- An upright on the inner side of a robot's foot plate, beside the heel. It anchors one side of the strap behind the wearer's shoe.
- Datum: the floor point under the ankle axis; x to the rear, z up.
- Foot plate: 6.35 mm thick, top at z = 9.35. Two countersunk M5 x 16 screws come up through it at x = 14 and 38.
- Strap: webbing, 38 mm wide and 1.5 mm thick, centred at z = 41. It passes through the post at x = 26, then runs to the rear.
- Strap pull: allow 200 N to the rear.
- Room: x = 0 to 50, z up to 75, 10 mm across. The other foot swings past, so nothing may catch.
- One shape should serve left and right feet. Eight a year.

The pull acts 31.7 mm above the plate, so 200 N tips the post with 6.3 N m. Over the 24 mm between the screws that is about 264 N, little for an M5. Ordinary 6061 is enough.

Plate 9.53 mm thick leaves 2.3 mm of metal beside each thread tapped up into its lower edge. The threads are 13 mm deep, and the screws reach 9.65 mm into them.

The foot is 36 mm long to hold both screws. Above z = 24 the post tapers to 16 mm at its top, z = 68, with corners rounded to 6 mm so that a shoe coming down on it slides off. That rounding shows only from the side, so the long edges of both faces and both mouths of the slot are rounded as well, by 1.5 mm. Square, or merely broken by 0.3 mm in tumbling, they could catch a shoe that swings past, and would chafe the strap where it doubles back through the slot under its 200 N. The foot's lower edges stay square, as they seat on the foot plate.

The strap's slot is 5.5 by 42 mm, which lets the webbing through without folding and leaves 6 mm above it. The outline is symmetrical, so one piece fits both feet. It is cut from plate, slotted, milled round along its edges from both sides with a 1.5 mm corner-rounding cutter whose tip enters the slot, tumbled, then tapped in a jig.

The part in FreeCAD (millimetres):

```python
"""Heel post."""

import math

import FreeCAD as App
import Part
from FreeCAD import Vector

PLATE = 9.53
FOOT_T = 6.35
SOLE_T = 3
HEEL_POST = (8, 44)
EAR_TOP = 68
EAR_SHOULDER = (-14, 24)
HEEL_POST_SCREWS = (14, 38)
EAR_THREAD = (5, 13)
HEEL_STRAP_X, HEEL_STRAP_Z = (26, 112), 41  # its slots and its back; hook and loop draws the back in as far as 60
HEEL_SLOT = (5.5, 42)
EDGE_R = 1.5  # edges of both faces and of the slot, for passing shoes and the strap
FOOT_TOP = SOLE_T + FOOT_T


def outline(*corners):
    """A flat shape from corners (x, y) or (x, y, radius)."""
    points = [Vector(corner[0], corner[1], 0) for corner in corners]
    bends = []  # start, middle and end of each corner
    for i, corner in enumerate(corners):
        point = points[i]
        if len(corner) == 2:
            bends.append((point, point, point))
            continue
        radius = corner[2]
        back = (points[i - 1] - point).normalize()
        ahead = (points[(i + 1) % len(points)] - point).normalize()
        half = back.getAngle(ahead) / 2
        reach = radius / math.tan(half)
        middle = point + (back + ahead).normalize() * (radius / math.sin(half) - radius)
        bends.append((point + back * reach, middle, point + ahead * reach))

    edges = []
    for i, (start, middle, end) in enumerate(bends):
        edges.append(Part.LineSegment(bends[i - 1][2], start).toShape())
        if len(corners[i]) == 3:
            edges.append(Part.Arc(start, middle, end).toShape())
    return Part.Face(Part.Wire(edges))


def heel_slot():
    x, y = HEEL_STRAP_X[0], HEEL_STRAP_Z
    dx, dy = HEEL_SLOT[0] / 2, HEEL_SLOT[1] / 2
    return outline((x - dx, y - dy, 2.6), (x + dx, y - dy, 2.6), (x + dx, y + dy, 2.6), (x - dx, y + dy, 2.6))


def upright(shape, screws):
    """It stands on the foot plate: x to the rear, y up from the floor."""
    plate = shape.cut(heel_slot()).Faces[0].extrude(Vector(0, 0, PLATE))
    plate.translate(Vector(0, 0, -PLATE / 2))
    # All but the lower edges, which seat on the foot plate
    rounded = [
        e for e in plate.Edges
        if abs(e.CenterOfMass.z) > PLATE / 2 - 0.01 and e.CenterOfMass.y > FOOT_TOP + 0.01
    ]
    plate = plate.makeFillet(EDGE_R, rounded)
    for x in screws:
        plate = plate.cut(Part.makeCylinder(EAR_THREAD[0] / 2, EAR_THREAD[1], Vector(x, FOOT_TOP, 0), Vector(0, 1, 0)))
    return plate


(front, rear), low = HEEL_POST, EAR_SHOULDER[1]

result = upright(outline((front, FOOT_TOP), (rear, FOOT_TOP), (rear, low, 6), (rear - 10, EAR_TOP, 6), (front + 10, EAR_TOP, 6), (front, low, 6)), HEEL_POST_SCREWS)
Part.show(result)
```
